This part holds two candle cups inside the base ring of a table-top food warmer. The ring is 5.5 mm stainless wire lying on the table, an oblong 333 mm long between wire centres; the cups have flat bottoms about 36 mm across and stand on its long axis, 59 mm either side of the middle. Measured from the table, the surface under the cups may be no higher than 16 mm, the hot cups must not touch the table, and a hand cleaning one cup can press down with 50 N; we need 30,000 a year.

A strip of stainless 304, 20 mm wide and 2.28 mm thick, spans the ring. It is pierced, bent and cut off in a progressive die. At 339 mm long, each end runs 3 mm past the wire's crown, so there is a flat land to weld.

Both ends step down 4 mm, which puts the middle's underside 9.5 mm above the table. A flat strip would have only 5.5 mm there, and 50 N on one cup can bend it by up to 8 mm.

That load may be too much. If the ends tilt freely, the moment is 50 × 107.5 × 225.5 / 333 = 3,640 N·mm: 210 MPa in the full section and about 260 MPa across a pilot hole, past the 205 MPa yield. With ends held rigid it is about 140 MPa. The welded ends lie in between, so this needs a test.

The 4 mm pilot holes locate the strip in the die and end up hidden under the cups.

The model, in CadQuery:

```python
"""Cup carrier. Its raised middle keeps the hot cups off the table.

z = 0 is the underside of its ends, which lie on the base ring 5.5 mm above the table.
"""

import math

import cadquery as cq

base_length = 333
carrier_lap, carrier_width, carrier_t = 3, 20, 2.28  # each end runs on past the base ring's crown, where it is welded
carrier_land, carrier_ramp, carrier_rise, carrier_bend, carrier_corner = 20, 20, 4, 3, 6
pilot_d = 4  # the die's pilot holes lie under the cups, each between two spot welds
cup_x = 59
carrier_length = base_length + 2 * carrier_lap

half = carrier_length / 2
side = [(half - carrier_land - carrier_ramp, carrier_rise), (half - carrier_land, 0), (half, 0)]
# the top's bends sit further out, so that the ramps are as thick as the flats
shift = carrier_t * math.tan(math.atan2(carrier_rise, carrier_ramp) / 2)
top = [(x + shift, z + carrier_t) for x, z in side[:2]] + [(half, carrier_t)]

carrier = (
    cq.Workplane("XZ")
    .polyline([(-x, z) for x, z in side[::-1]] + side + top[::-1] + [(-x, z) for x, z in top])
    .close()
    .extrude(carrier_width / 2, both=True)
)

# inside of the bends
carrier = (
    carrier.edges("|Y")
    .edges(
        cq.selectors.BoxSelector(
            (-half + 1, -carrier_width, carrier_t - 0.1),
            (half - 1, carrier_width, carrier_rise + 0.1),
        )
    )
    .fillet(carrier_bend)
)
# outside of the bends
carrier = (
    carrier.edges("|Y and (<Z or >Z)")
    .edges("not (<X or >X)")
    .fillet(carrier_bend + carrier_t)
)

carrier = carrier.edges("|Z and (<X or >X)").fillet(carrier_corner)
carrier = (
    carrier.faces(">Z")
    .workplane(origin=(0, 0, 0))
    .rarray(2 * cup_x, 1, 2, 1)
    .hole(pilot_d)
)

result = carrier
```
